Fitters need to read terminal numbers on the side of a dark switch body. A small tag carries the two numbers of one pair of terminals. Six go on each switch, 360,000 a year.

- The tag slides endwise into a dovetail groove, 8.7 mm long. At its open end the groove is 10.5 mm wide at the floor and about 9.3 mm at its mouth, 1.2 mm above the floor; toward the blind end the floor and both sides close in by 0.12 mm each, which leaves 10.1 mm at the floor.
- The next piece of the stack then shuts the groove, so nothing else need hold the tag.
- The numbers are printed, and hands and screwdrivers rub past them.
- Live terminals lie on both sides: the material must insulate and be flame retardant.

White PA6, flame retardant, contrasts with the dark body and insulates. The tag is a dovetail 10 mm wide at its foot and 8.4 at its face, 1.6 mm thick and 8.4 long. It slips in by hand with a little play, which does no harm once the groove is shut.

The numbers go on a panel sunk 0.3 mm into the face, with a rim 0.8 mm wide round it. A passing screwdriver rubs the rim and not the print.

It is moulded flat and parted at its back, the widest face, so the dovetail's sloping sides release by themselves. The gate is at one end, away from the sides that slide in the groove.

The part in OpenSCAD (millimetres):

```openscad
// Tag.

$fn = 96;

TAG_W = 8.4;
TAG_FOOT = 10;
TAG = 1.6;
TAG_RIM = 0.8;

module tag() {
    rotate([90, 0, 90])
        linear_extrude(height = TAG_W, center = true)
            polygon([
                [-TAG_FOOT / 2, 0],
                [TAG_FOOT / 2, 0],
                [TAG_W / 2, TAG],
                [-TAG_W / 2, TAG]
            ]);
}

// sunk panel for the terminal numbers
module panel() {
    translate([0, 0, TAG])
        cube([TAG_W - 2 * TAG_RIM, TAG_W - 2 * TAG_RIM, 0.6], center = true);
}

difference() {
    tag();
    panel();
}
```
